This is the arm's last piece: it joins joint six to the tool. Datum: the joint's output face and axis, z toward the tool.

Joint side:
- A two-part V band, 75 mm outside, grips a lip 57 mm across and 4 mm thick, sloped 15° on its back. It needs a 50 mm neck as far as z = 8.
- A spigot of 32.1 mm, 6 mm long, with a 30 x 1.5 O-ring, enters a 32.4 mm bore.
- Two 4 mm dowels stand 6.2 mm out at x = ±19.4, y = 8.0. Their distance varies slightly.

Tool side, at z = 34: ISO 9409-1-50-4-M6, with its 6 mm dowel at y = 25.

A cable comes up the middle to an M12 x 1 panel socket at z = 21, facing +x. Peak torque is 36 N m, with a 5 kg tool. Wet greenhouse; 20 a year.

Nearly every surface is round about one axis, so the flange is turned from 6061-T6 bar. The bolt circle and dowel holes follow on the mill, and the socket's flat and thread in a jig. Anodising protects it from the wet.

Water that gets into the bore goes on into the joint, so both ways in are closed. On a bare 75 mm round the socket's hexagon, 14 mm across, stands 0.7 mm clear at its sides, and its seal can't close. It therefore sits on a flat, spot-faced round the socket's thread, 18 mm across and 1.2 mm deep. The round falls away by 1.1 mm at the flat's edge, so the flat is whole. The tool face has no seal of its own: the tool goes on with a bead of sealant round the register, which is renewed each time the tool comes off. The tool's designer is asked for a plate that covers the whole 31.5 mm bore.

The body is 75 mm across, flush with the band. It leaves a wall of 21 mm round the 32.4 mm bore, and 20 mm at the flat, enough for M6 threads 12 mm deep and for the socket's thread, which runs through to the bore. The cable then needs no other way out. At the tool face the bore closes to the standard 31.5 mm register, 6 mm deep.

One joint dowel has a reamed hole. The other has a slot 0.6 mm longer, along the line of the two, which takes up their varying distance. Both are 7 mm deep, with a lead-in. At 36 N m each dowel bears 36 / 0.039 m = 930 N, or about 40 MPa on the aluminium.

The part in CadQuery (millimetres):

```python
"""Tool flange. The joint's output face, the brief's z = 0, lies at z = 28 here."""

import math
import cadquery as cq

SIDES = (-1, 1)
PITCH = {6: 1}
SOCKET_THREAD = 12
TOOL_PCD, TOOL_REGISTER, TOOL_PIN = 50, 31.5, 6  # ISO 9409-1-50-4-M6
LIP_T, LIP_OUT, LIP_ANGLE, NECK_L = 4, 3.5, 15, 4  # the V clamp inside the band
SPIGOT_BORE = 32.4
DOWEL = 4
DOWEL_SLOT, DOWEL_MOUTH = 0.6, 4.8  # the second dowel stands in a slot along the line of the two, so their distance is free

barrel, spline, out = 75, 50, 24
bolts, neck_pcd = 8, 42
face = out + LIP_T
length = face + LIP_T + NECK_L
lip = spline / 2 + LIP_OUT

TOOL_FACE = 62
TOOL_SOCKET_Z = 13
SOCKET_FLAT = (18, 1.2)  # spot-faced in the round, so that the seal under the socket's hexagon closes


def turn_of(degrees, r):
    return r * math.cos(math.radians(degrees)), r * math.sin(math.radians(degrees))


def circle_of(d, count, start=0):
    return [turn_of(start + 360 * k / count, d / 2) for k in range(count)]


def bore(at, way, d, depth, sink=0):
    """A blind hole with the drill's point: from at, up (way = 1) or down (way = -1), with a countersink if wanted."""
    r = d / 2
    mouth = [(sink / 2, 0), (r, sink / 2 - r)] if sink else [(r, 0)]
    points = [(0, 0), *mouth, (r, depth), (0, depth + 0.6 * r)]
    return (
        cq.Workplane("XZ", origin=at)
        .polyline([(x, way * z) for x, z in points])
        .close()
        .revolve(360, (0, 0, 0), (0, 1, 0))
    )


LIP_RISE = LIP_OUT * math.tan(math.radians(LIP_ANGLE))


def dowels():
    """They are not opposite, so that the flange goes on one way only."""
    return [turn_of(90 + side * (90 - 180 / bolts), neck_pcd / 2) for side in SIDES]


outer = barrel / 2
profile = [
    # The lip and neck that the band grips, from the spigot's bore outward.
    (SPIGOT_BORE / 2, face + 0.6),
    (SPIGOT_BORE / 2 + 0.6, face),
    (lip, face),
    (lip, face + LIP_T - LIP_RISE),
    (spline / 2, face + LIP_T),
    (spline / 2, length),
    (outer - 0.5, length),
    (outer, length + 0.5),
    (outer, TOOL_FACE - 0.5),
    (outer - 0.5, TOOL_FACE),
    (TOOL_REGISTER / 2 + 0.4, TOOL_FACE),
    (TOOL_REGISTER / 2, TOOL_FACE - 0.4),
    (TOOL_REGISTER / 2, TOOL_FACE - 6),
    (SPIGOT_BORE / 2, TOOL_FACE - 6.5),
]

TOOL_DOWELS = 7

part = cq.Workplane("XZ").polyline(profile).close().revolve(360, (0, 0, 0), (0, 1, 0))

# Tapped holes and pin hole of the tool's face
for x, y in circle_of(TOOL_PCD, 4, 45):
    part = part.cut(bore((x, y, TOOL_FACE), -1, 6 - PITCH[6], 12 + 3 * PITCH[6]))
part = part.cut(
    cq.Workplane("XY", origin=(0, 0, TOOL_FACE))
    .pushPoints(circle_of(TOOL_PCD, 4, 45))
    .circle(6 / 2)
    .extrude(-12)
)
part = part.cut(bore((0, TOOL_PCD / 2, TOOL_FACE), -1, TOOL_PIN + 0.02, 8))

# A reamed hole, and the pilot of the slot.
for (x, y), d in zip(dowels(), (DOWEL + 0.02, DOWEL - 0.2)):
    part = part.cut(bore((x, y, face), 1, d, TOOL_DOWELS, DOWEL_MOUTH))
part = part.cut(
    cq.Workplane("XY", origin=(0, 0, face))
    .pushPoints([dowels()[1]])
    .slot2D(DOWEL_SLOT + DOWEL + 0.02, DOWEL + 0.02)
    .extrude(TOOL_DOWELS)
)

# Socket in the side
side = cq.Workplane("YZ", origin=(outer, 0, TOOL_FACE - TOOL_SOCKET_Z))
part = part.cut(side.circle(SOCKET_FLAT[0] / 2).extrude(-SOCKET_FLAT[1]))
part = part.cut(side.circle(SOCKET_THREAD / 2).extrude(-23))

result = part
```
